- In an overload clutch, this plate turns with the hub, presses on the detent balls, and slides 1.6 mm when they roll out.
- Datum: its ball-side face; plus is towards the spring.
- Hub spline: 34 teeth, module 1.5, 25°, 54 mm outside, thinned by 0.15 mm.
- Balls: sixteen, 9.525 mm, on a 90 mm circle, centres at -3.96 mm when seated. Each seat is 16.5 mm across, with convex flanks of 38 mm radius, and lets the ball sink 0.8 mm.
- Ball cage: 66 mm bore, 7.5 mm thick, to be centred by this plate. The opposite plate's face is at -7.92 mm.
- Spring: 83 mm outside, 12.7 mm wire, ground end at +5.5 mm, up to 5.4 kN.
- Switch disc: 86 mm bore, seated at +13.5 mm, held by four M4 screws on a 106 mm circle that enter by 5 mm.
- Foil labels, 12.7 mm wide, go on a 127 mm rim.
- The shop can't mill hardened steel. Yearly number: 300.

Two jobs fight for length here: the spring wants a deep seat, and the spline wants a long bore. An 85 mm pocket, 8 mm deep, takes the spring's end and leaves only 5.5 mm of plate. So I add a boss on the ball side, 7.5 mm long, which brings the spline to 13 mm, end chamfers included. The boss is 65.75 mm across and centres the cage. It ends 0.42 mm short of the opposite plate.

The spline's play lets the balls centre the plate, so that they share the load.

The body is turned from 16MnCr5, and the spline is broached right through. The seats are milled soft. After case-hardening and grinding they are finished by spark-sinking, since they can't be milled hard. The back is kept soft for four blind M4 threads.

At 13.5 mm thick, with 0.2 mm chamfers, the rim has 13.1 mm of flat width for the labels.

CAD program (CadQuery, mm):

```python
"""Slide plate."""

from math import acos, asin, cos, pi, radians, sin, sqrt, tan
import cadquery as cq

IN = 25.4
SEAM, EDGE, LEAD_IN = 0.2, 0.5, 1  # chamfers: between the plates, on other turned edges, on the spline's tooth ends
CORNER_R = 0.5  # inside corners of the hardened plates
BALLS, BALL_D, BALL_CIRCLE = 16, 3 / 8 * IN, 90
BALL_SINK = 0.8  # into each plate
SEAT_FLANK_R = 38  # convex: it flattens faster than the spring gains force, so the torque peaks with the balls seated
SEAT_FLOOR_R = 3  # clear of the ball
SEAT_R = sqrt(BALL_SINK * (2 * SEAT_FLANK_R + BALL_D - BALL_SINK))
BODY_D = 127
CAGE_BORE = 66
SLIDE_T, SLIDE_BOSS_D, SLIDE_BOSS_L = 13.5, CAGE_BORE - 0.25, 7.5  # the boss centres the cage
POCKET_D, POCKET_H = 85, 8  # spring seat
SWITCH_SCREWS, SWITCH_SCREW_CIRCLE = 4, 106
SWITCH_SCREW_D = 4
SWITCH_TAP_H, SWITCH_CORE_D, SWITCH_CORE_H = 6.5, 3.3, 9
SPLINE_TEETH = 34
SPLINE_MODULE = 1.5
SPLINE_PRESSURE = 25
SPLINE_D = (SPLINE_TEETH + 2) * SPLINE_MODULE
SPLINE_DEDENDUM = 1.25
SPLINE_MINOR, SPLINE_MAJOR = (SPLINE_TEETH - 1) * SPLINE_MODULE, SPLINE_D + 0.5


def tooth_gap(module, teeth, pressure, dedendum):
    """The gap between two involute teeth, centred on +x."""
    pitch_r, alpha = module * teeth / 2, radians(pressure)
    base_r, low, high = pitch_r * cos(alpha), pitch_r - dedendum * module, pitch_r + 1.25 * module

    def flank(r):
        roll = acos(min(1, base_r / r))
        half = pi * module / 2 / (2 * pitch_r) + tan(roll) - roll - tan(alpha) + alpha
        return r * cos(half), r * sin(half)

    points = [flank(low + (high - low) * i / 6) for i in range(7)]
    return (
        cq.Workplane()
        .spline([(x, -y) for x, y in points])
        .lineTo(*points[-1])
        .spline(points[-2::-1], includeCurrent=True)
        .close()
        .val()
    )


def spline_bore():
    gap = tooth_gap(SPLINE_MODULE, SPLINE_TEETH, SPLINE_PRESSURE, SPLINE_DEDENDUM)
    return (
        cq.Sketch()
        .circle(SPLINE_MAJOR / 2)
        .parray(0, 0, 360, SPLINE_TEETH)
        .face(gap, mode="s")
        .reset()
        .circle(SPLINE_MINOR / 2)
        .clean()
    )


def ball_seat():
    """The hollow of one seat, over z = 0."""
    slope = asin(SEAT_R / (SEAT_FLANK_R + SEAT_FLOOR_R))
    depth = (SEAT_FLANK_R + SEAT_FLOOR_R) * (1 - cos(slope))

    def flank(angle):
        """Leaves the race without an edge."""
        return SEAT_R - SEAT_FLANK_R * sin(angle), SEAT_FLANK_R * (1 - cos(angle))

    def floor(angle):
        return SEAT_FLOOR_R * sin(angle), depth - SEAT_FLOOR_R * (1 - cos(angle))

    return (
        cq.Workplane("XZ")
        .lineTo(SEAT_R, 0)
        .threePointArc(flank(slope / 2), flank(slope))
        .threePointArc(floor(slope / 2), (0, depth))
        .close()
        .revolve(360, (0, 0), (0, 1))
    )


seat, bore = ball_seat().val(), spline_bore()

plate = cq.Workplane().circle(BODY_D / 2).extrude(SLIDE_T).edges("%CIRCLE").chamfer(SEAM)
plate = plate.union(cq.Workplane().circle(SLIDE_BOSS_D / 2).extrude(-SLIDE_BOSS_L))
plate = plate.edges("%CIRCLE").edges(cq.selectors.RadiusNthSelector(0)).edges(">Z").fillet(CORNER_R)
plate = plate.edges("<Z").chamfer(EDGE)

pocket = (
    cq.Workplane(origin=(0, 0, SLIDE_T))
    .circle(POCKET_D / 2)
    .extrude(-POCKET_H)
    .faces("<Z")
    .edges()
    .fillet(CORNER_R)
)
plate = (
    plate.cut(pocket)
    .faces(">Z")
    .workplane(origin=(0, 0, SLIDE_T))
    .polarArray(SWITCH_SCREW_CIRCLE / 2, 0, 360, SWITCH_SCREWS)
    .cboreHole(SWITCH_CORE_D, SWITCH_SCREW_D, SWITCH_TAP_H, SWITCH_CORE_H)
)

for z, inward in (SLIDE_T - POCKET_H, -1), (-SLIDE_BOSS_L, 1):
    plate = plate.cut(
        cq.Workplane(
            obj=cq.Solid.makeCone(
                SPLINE_MAJOR / 2 + EDGE,
                SPLINE_MINOR / 2 - EDGE,
                LEAD_IN,
                cq.Vector(0, 0, z),
                cq.Vector(0, 0, inward),
            )
        )
    )
for length in SLIDE_T, -SLIDE_T:
    plate = plate.cut(cq.Workplane().placeSketch(bore).extrude(length))

seats = (
    cq.Workplane()
    .polarArray(BALL_CIRCLE / 2, 0, 360, BALLS)
    .eachpoint(lambda loc: seat.moved(loc))
)
result = plate.cut(seats)
```
